Square tube varies in width, so a 90 mm frame post stands with a nominal gap of 1 mm on each side between two fixed steel cheeks, and this part fills one gap. Taking the cheek's foot and centre line as datum, the cheek is 76 mm wide and 120 mm high with a 14 mm eye at (0, 65), four M10 bolts cross the gap at (±22, 28) and (±22, 102), and the post's lower end is at 7 mm. The part is squeezed by the bolts, about 14 kN each, in a dry indoor workshop, and must go in from above once the post is up; 240 are used a year.

Thickness is the whole function, so the shim is plain 1 mm sheet, picked to suit the tube. It is galvanised and stays unpainted: a coat of paint would add to the thickness.

The outline follows the contact area. It is 76 mm wide like the cheek, and runs from 7 mm, level with the post's lower end, up to the cheek's top at 120 mm. The bolts therefore press on metal over the full overlap and don't bend the cheek into a gap.

Four 11 mm holes pass the M10 bolts, and a 14 mm hole keeps the cheek's eye open. Corners have a radius of 10 mm, so the sheet slides in without catching. Laser cutting suits a flat part that may be wanted in several thicknesses.

CAD program (CadQuery, mm):

```python
"""Foot shim."""

import cadquery as cq

CLEAR = {2: 2.4, 2.5: 2.9, 3: 3.4, 4: 4.5, 5: 5.5, 6: 6.6, 8: 9, 10: 11, 12: 13.5, 20: 22}
TUBE = 90
HALF = TUBE / 2
CASTER_HEIGHT = 113
CASTER_T = 12
PLATE_T = 10
BEAM_Z = CASTER_HEIGHT + CASTER_T + HALF
DECK = BEAM_Z + HALF  # top of the base
POST_FOOT = 232
BOLT, GAUGE = 10, 22  # frame bolts, and their distance from a tube's centre line
CHEEK_WIDTH, CHEEK_HEIGHT, CHEEK_ROWS, CHEEK_EYE = 76, 120, (28, 102), 14
SHIM_T = 1  # on each side of a post in its foot, picked to suit the tube

CHEEK_HOLES = [(x, y) for x in (-GAUGE, GAUGE) for y in CHEEK_ROWS]
bottom = POST_FOOT - DECK - PLATE_T
radius = 10

result = (
    cq.Workplane("XY")
    .center(0, (bottom + CHEEK_HEIGHT) / 2)
    .rect(CHEEK_WIDTH, CHEEK_HEIGHT - bottom)
    .extrude(SHIM_T)
    .edges("|Z")
    .fillet(radius)
    .faces(">Z")
    .workplane(origin=(0, 0, 0))
    .pushPoints(CHEEK_HOLES)
    .hole(CLEAR[BOLT])
    .faces(">Z")
    .workplane(origin=(0, 0, 0))
    .pushPoints([(0, sum(CHEEK_ROWS) / 2)])
    .hole(CHEEK_EYE)
)
```
